A benchtop glue dispenser's case needs a support for its sliding cover's front edge that also ties its two end plates together; 4,000 a year, indoors. From the centre line, the front panel's face and the underside of the 1 mm steel top strip: the strip ends 23 mm back; the cover, level with it, starts at 23.3 mm; each end plate has an upward-facing lug 5 mm down, in a slot 6.8 mm wide reaching 110 mm out, with a pilot hole for a 2.9 mm tapping screw (head 2.4 mm high) 106 mm out and 39 mm back. The cover arrives from the rear with its edge 0.5 mm low or more, and half its 0.23 kg (1.1 N) plus hand pressure rests here; other lugs leave 205 mm under the strip, and the middle 180 mm stays open from 32 mm back for lowering in panel parts.

One piece has to join a steel strip to two lugs 5 mm lower and give the cover a seat. It is laser-cut and folded from 1 mm DC01 steel, spot-welded under the strip and powder coated with it.

A 12 mm lap under the strip takes the welds. The flat runs 4.1 mm past the strip, which leaves the cover 3.8 mm to rest on. A 30° ramp follows. Its end lies 1.8 mm below the cover's underside, so an edge that arrives low is lifted. Across the middle 182 mm the ramp stops after 3.5 mm, which keeps the opening clear.

At each end a tab carries on down to the lug. Its top is 4 mm below the cover, so the 2.4 mm screw head clears by 1.6 mm. The tab is 6 mm wide for the 6.8 mm slot, with a 3.4 mm hole. The ledge's 202 mm width passes between the other lugs.

CAD program (CadQuery, mm):

```python
"""Cover ledge.

x runs from the centre line, y back from the front panel's face and z up from the bench; the top strip's underside is at z = 57.
"""

import math

import cadquery as cq

SHEET, BEND_R = 1, 1
CASE_W = 224
CASE_H = 52
FOOT_H = 6
MID = FOOT_H + CASE_H / 2
TOP = FOOT_H + CASE_H
STRIP = 23
LEDGE_W, LEDGE_LAP, LEDGE_OUT, RAMP_L, RAMP_ANGLE = 202, 12, 4.5, 3.5, 30
TIE_GAP, TIE_SPAN, TIE_SLOPE, TIE_W, TIE_SCREW_Y = 182, 219.5, 8, 6, 39  # the ledge's two tabs, cranked down for the screws' heads
LUG_IN = 6
M3_CLEAR = 3.4

END_SCREW_X = [side * (CASE_W / 2 - LUG_IN) for side in (-1, 1)]
TIE_SCREWS = [(x, TIE_SCREW_Y) for x in END_SCREW_X]

# (y, z) corners of the sheet's middle plane
SLOPE = math.radians(RAMP_ANGLE)
RAMP_TOP = (STRIP + LEDGE_OUT, TOP - 1.5 * SHEET)
RAMP_FOOT = (
    RAMP_TOP[0] + TIE_SLOPE * math.cos(SLOPE),
    RAMP_TOP[1] - TIE_SLOPE * math.sin(SLOPE),
)
TIE_TOP = RAMP_FOOT[1] + SHEET / 2

# corners of the sheet's two faces, half a sheet off the middle plane
half = SHEET / 2
miter = half * math.tan(SLOPE / 2)
back, front = STRIP - LEDGE_LAP, TIE_SCREW_Y + TIE_W / 2
top_outer = (RAMP_TOP[0] + miter, RAMP_TOP[1] + half)
top_inner = (RAMP_TOP[0] - miter, RAMP_TOP[1] - half)
foot_inner = (RAMP_FOOT[0] + miter, RAMP_FOOT[1] + half)
foot_outer = (RAMP_FOOT[0] - miter, RAMP_FOOT[1] - half)


def bend(corner):
    """Selects the edge along X through a (y, z) corner."""
    return cq.selectors.NearestToPointSelector((0, *corner))


ledge = (
    cq.Workplane("YZ", origin=(-LEDGE_W / 2, 0, 0))
    .polyline(
        [
            (back, top_outer[1]),
            top_outer,
            foot_inner,
            (front, foot_inner[1]),
            (front, foot_outer[1]),
            foot_outer,
            top_inner,
            (back, top_inner[1]),
        ]
    )
    .close()
    .extrude(LEDGE_W)
    .edges(bend(top_outer) + bend(foot_outer))
    .fillet(BEND_R + SHEET)
    .edges(bend(top_inner) + bend(foot_inner))
    .fillet(BEND_R)
)

tie = (
    cq.Workplane("XY", origin=(0, TIE_SCREW_Y, TIE_TOP - SHEET))
    .rect(TIE_SPAN, TIE_W)
    .extrude(SHEET)
)

# the gap between the tabs, square to the ramp
ramp_plane = cq.Plane(
    origin=(0, *RAMP_TOP),
    xDir=(1, 0, 0),
    normal=(0, math.cos(SLOPE), -math.sin(SLOPE)),
)
gap = (
    cq.Workplane(ramp_plane)
    .workplane(offset=RAMP_L)
    .rect(TIE_GAP, STRIP)
    .extrude(STRIP - RAMP_L)
)

screws = (
    cq.Workplane("XY", origin=(0, 0, MID))
    .pushPoints(TIE_SCREWS)
    .circle(M3_CLEAR / 2)
    .extrude(TOP - MID)
)

result = ledge.union(tie).cut(gap).cut(screws)
```
